At the bottom of its stroke, a robot's 25 mm vertical shaft is caught by a collar that lands on a urethane ring. Under that ring a nut spins at high speed, and the ring must not touch it. This part carries the ring over the nut.

Shaft axis is the centre; z = 0 is the top of the nut bearing's fixed flange, 87 mm across, with six M5 screws on a 76 mm circle that also pass through your part. The nut is 46 mm across and ends at z = 29. The ring is 26 × 40 and 15 thick, and is glued on. At the end of the normal stroke the collar's face is at z = 65. From z = 15 up, the part stands in a 60 mm hole in the cover.

Impact: 6 kN from full speed, an estimated 24 kN if the load falls freely. One per robot, 1,500 a year.

A cup upside down over the nut, with a flange at its rim, is a turned part throughout. I make it from 6061-T6 bar in two chuckings, then drill the six holes.

The nut sets the inside: a 48 mm bore and a roof 1 mm above the nut's end. The cover's hole sets the outside: 54 mm leaves a 3 mm gap. The 3 mm wall between them has 481 mm² of section, so a free fall presses it with 24,000 / 481 = 50 MPa, well inside the alloy's strength.

The roof is 6 mm thick, because it bends between the ring and the wall. That is the part's hardest load, and a free fall may dish the roof; this is to be tested. Its 27 mm hole clears the shaft by 1 mm.

The cup is 36 mm high. With the ring on top it ends at z = 51, so normal strokes stop 14 mm short of it.

The flange is 4 mm thick and matches the bearing's 87 mm. Screw heads on it stay below the cover. Anodising finishes it.

The model, in CadQuery:

```python
"""Buffer seat. A cup over the screw nut, on the flange of its bearing"""

import cadquery as cq

CLEAR = {3: 3.4, 4: 4.5, 5: 5.5, 6: 6.6, 8: 9.0}  # ISO 273 medium
LEAD_IN = 0.5

QUILL_D = 25
SEAT_D, SEAT_BORE, SEAT_FLANGE, SEAT_ROOF = 54, 48, 4, 6  # the upper buffer's seat, which stands still over the screw nut
NUT_FLANGE = 7
SCREW_FLANGE_D = 87
SCREW_RING_D, SCREW_RING_COUNT = 76, 6
SCREW_NUT_Z = (558, 616)
CARRIER_T = 10
DECK_Z = 570

SEAT_Z = DECK_Z + CARRIER_T + NUT_FLANGE
SEAT_H = SCREW_NUT_Z[1] + 1 + SEAT_ROOF - SEAT_Z

r, bore, way = SEAT_D / 2, SEAT_BORE / 2, QUILL_D / 2 + 1
seat = (
    cq.Workplane("XZ")
    .polyline([(bore + LEAD_IN, 0), (SCREW_FLANGE_D / 2, 0), (SCREW_FLANGE_D / 2, SEAT_FLANGE), (r, SEAT_FLANGE), (r, SEAT_H - LEAD_IN), (r - LEAD_IN, SEAT_H),
               (way, SEAT_H), (way, SEAT_H - SEAT_ROOF), (bore, SEAT_H - SEAT_ROOF), (bore, LEAD_IN)])
    .close()
    .revolve(360, (0, 0, 0), (0, 1, 0))
    .faces("<Z")
    .workplane(origin=(0, 0, 0))
    .polarArray(SCREW_RING_D / 2, 0, 360, SCREW_RING_COUNT)
    .hole(CLEAR[5])
)

result = seat
```
